A dust collector has one large round inlet. A three-way hose adaptor pushes onto it, and comes off again when somebody wants a single 8 inch hose. Design the adaptor's socket. The datum is the inlet's open end.

- Inlet: steel, 203 mm outside. A foam tape 2 mm thick and 25 mm wide runs round it, centred 33 mm behind the datum.
- An M5 thread in the inlet's side, also 33 mm behind, takes the single screw that secures the adaptor.
- The barrel begins about 100 mm behind the datum.
- Three ABS branches are fixed for good to the far end, 11 mm ahead of the datum. Together they form a ring 209.3 mm outside and 204.3 mm inside, which must be centred and airtight.
- Suction of 1,700 Pa presses the adaptor on with about 55 N; hoses tug at it.
- Indoor use, 2,000 a year.

The socket is a round ABS moulding with a 2.5 mm wall, 76 mm long up to the branches. ABS welds well to them.

The mould needs 1° of draft, and I let it do the sealing. The bore is 207 mm at the mouth, exactly the size over the tape, so the sleeve starts freely. Where the tape sits, the bore has narrowed enough to squeeze it by about 0.5 mm. The sleeve reaches 65 mm back over the inlet, and so covers the whole tape.

At the far end the wall thickens inwards and leaves a flat face 2.5 mm wide, on which the branches stand. A tongue 2.5 mm high rises inside it and centres them. The joint is a full circle, so it can be spin-welded.

The 5.5 mm screw hole lies across the mould's opening direction, 32 mm from the mouth. It is drilled afterwards, which saves a slide in the tool.

The model, in CadQuery:

```python
"""Adaptor sleeve. Its mouth lies on z = 0, 65 mm behind the inlet's open end; z points toward the branches."""

import math
import cadquery as cq

INLET_D = 203
SLEEVE_L = 76
ADAPTOR_T = 2.5
ADAPTOR_PLAY = 2
ADAPTOR_SCREW_IN = 32
TONGUE_H, TONGUE_T = 2.5, 1.4
ADAPTOR_R = INLET_D / 2 + ADAPTOR_PLAY + ADAPTOR_T
DRAFT, ROOT_R = 1, 0.7  # draft and inside fillets of mouldings
CLEAR = {3: 3.4, 4: 4.5, 5: 5.5, 6: 6.6, 8: 9, 10: 11}


def slope(degrees):
    return math.tan(math.radians(degrees))


def sleeve_section():
    """The tongue inside its far end centres the three branches."""
    rim = ADAPTOR_R - SLEEVE_L * slope(DRAFT)
    bore, tip = rim - ADAPTOR_T, SLEEVE_L + TONGUE_H
    root = bore - ROOT_R
    points = [
        (ADAPTOR_R - ADAPTOR_T, 0),
        (ADAPTOR_R, 0),
        (rim, SLEEVE_L),
        (root, SLEEVE_L),
        (root - 0.2, tip),
        (root - TONGUE_T, tip),
        (root - TONGUE_T + 0.1, SLEEVE_L),
        (bore + 0.1, SLEEVE_L - 4),
    ]
    return (
        cq.Sketch()
        .polygon(points + points[:1])
        .vertices(cq.selectors.NearestToPointSelector((root, SLEEVE_L, 0)))
        .fillet(ROOT_R)
        .reset()
    )


sleeve = cq.Workplane("XZ").placeSketch(sleeve_section()).revolve(360, (0, 0, 0), (0, 1, 0))
screw_hole = (
    cq.Workplane("YZ", origin=(ADAPTOR_R, 0, ADAPTOR_SCREW_IN))
    .circle(CLEAR[5] / 2)
    .extrude(-2 * ADAPTOR_T)
)

result = sleeve.cut(screw_hole)
```
